This bar carries the nozzle row of a microplate dispenser out over the plate, from a slide at the rear.

- Datum: x forward from the row's middle, y right, z up from the bar's axis. The nozzles stand at y = 15, x = -31.5 to 31.5.
- Slide: an upright blade, y = -4 to 1, z = ±9, ending at x = -53, where its corners are rounded to 2 mm. It may be drilled and tapped.
- A nozzle holder slides along the face y = 3. It has two settings 2.25 mm apart, and ±1 mm of trim.
- Two shoulder screws in the holder, at x = -14 and 22 in its front setting, keep it on that face. Shoulder 4 x 8 mm, head 7 x 1.8 mm.
- A 3 mm guide pin at y = -4, z = 15 enters the holder from behind. The holder's rear reaches x = -52.25.
- A cover strip lies on the faces y = -9 and z = 9. Two M3 screws hold it to the first, at x = -25 and 35, z = 0.
- Load: 20 N down on any nozzle.
- Splashes of buffer and ethanol.
- 300 a year.

A push of 20 N on the foremost nozzle acts 90.5 mm ahead of the root screws, or 1.8 N m. The bar is 18 mm high to take it. At the root only 5 mm of its 12 mm thickness is left beside the blade, and through the two screw holes the bending stress is still only about 12 MPa.

The root laps the blade's left side, held by two countersunk M3 screws. Two 2.5 mm dowels, 7 mm apart, fix the bar's angle.

Two stepped slots let the holder slide. Each leaves a floor 7.95 mm thick under an 8 mm shoulder, so the screws keep the holder close with 0.05 mm of play. The slots allow 4.75 mm of travel, against 4.25 mm for step and trim. The heads sink below the left face, clear of the strip.

A lug rises to z = 18 for the guide pin. Above the blade it keeps the full 12 mm thickness, because the pin's axis lies in the plane of the lap. Everything is milled from aluminium bar, mostly from the left.

The part in CadQuery (millimetres):

```python
"""Arm bar."""

import cadquery as cq

RUN = 0.05
PRESS = 0.02
GAP = 0.5
WELL_PITCH = 9
BAR_X, BAR_Y, BAR_HALF, BLADE_Y = (-78, 50), (-9, 3), 9, (-4, 1)
ROOT_HOLES = [(-59, -5), (-59, 5)]
ROOT_DOWELS = [(-62.5, 0), (-55.5, 0)]
SIDE_HOLES = [(-25, 0), (35, 0)]
SADDLE_X = (-49, 38)
ROW_TRIM = 1
ROW_STEP = WELL_PITCH / 4
KEEPERS, KEEPER_L = [(-14, 0), (22, 0)], 8  # shoulder screws in slots hold the head holder against the bar
KEEPER_FLOOR = BAR_Y[1] - KEEPER_L + RUN
LUG_X = (-60, SADDLE_X[0] - ROW_STEP - ROW_TRIM)
GUIDE_PIN = (-4, 15)
PITCH = {2.5: 0.45, 3: 0.5, 4: 0.7, 5: 0.8, 6: 1}
CLEAR = {2.5: 2.9, 3: 3.4, 4: 4.5}

lug_top = GUIDE_PIN[1] + 3
bar = (
    cq.Workplane("XZ", origin=(0, BAR_Y[1], 0))
    .polyline([
        (BAR_X[0], -BAR_HALF),
        (BAR_X[1], -BAR_HALF),
        (BAR_X[1], BAR_HALF),
        (LUG_X[1], BAR_HALF),
        (LUG_X[1], lug_top),
        (LUG_X[0], lug_top),
        (LUG_X[0], BAR_HALF),
        (BAR_X[0], BAR_HALF),
    ])
    .close()
    .extrude(BAR_Y[1] - BAR_Y[0])
)
bar = bar.edges("|Y and >Z").fillet(1)
lug_root = cq.selectors.BoxSelector(
    (LUG_X[0] - 1, BAR_Y[0], BAR_HALF - 1), (LUG_X[1] + 1, BAR_Y[1], BAR_HALF + 1)
)
bar = bar.edges("|Y").edges(lug_root).fillet(3)

# lap for the slide's blade
lap = (
    cq.Workplane(origin=(BAR_X[0] - 5, BLADE_Y[0], -2 * BAR_HALF))
    .box(LUG_X[1] - BAR_X[0] + 5, BAR_Y[1] - BLADE_Y[0], 3 * BAR_HALF + GAP, centered=False)
    .edges("|Y")
    .fillet(3)
)
bar = bar.cut(lap)

slots = [(x - ROW_STEP / 2, z) for x, z in KEEPERS]
slot_run = ROW_STEP + 2 * ROW_TRIM
bar = (
    bar.copyWorkplane(cq.Workplane("XZ", origin=(0, BAR_Y[0], 0)))
    .pushPoints(ROOT_HOLES)
    .cskHole(CLEAR[3], 2 * 1.12 * 3, 90)
    .pushPoints(ROOT_DOWELS)
    .hole(2.5 - PRESS)
    .pushPoints(slots)
    .slot2D(slot_run + CLEAR[4], CLEAR[4])
    .cutThruAll()
    .pushPoints(slots)
    .slot2D(slot_run + 8, 8)
    .cutBlind(BAR_Y[0] - KEEPER_FLOOR)
    # Blind threads, with the tap drill two pitches deeper.
    .pushPoints(SIDE_HOLES)
    .cboreHole(3 - PITCH[3], 3, 8, depth=8 + 2 * PITCH[3])
)

result = (
    bar.copyWorkplane(cq.Workplane("YZ", origin=(LUG_X[1], 0, 0)))
    .pushPoints([GUIDE_PIN])
    .hole(3 - PRESS, LUG_X[1] - LUG_X[0])
)
```
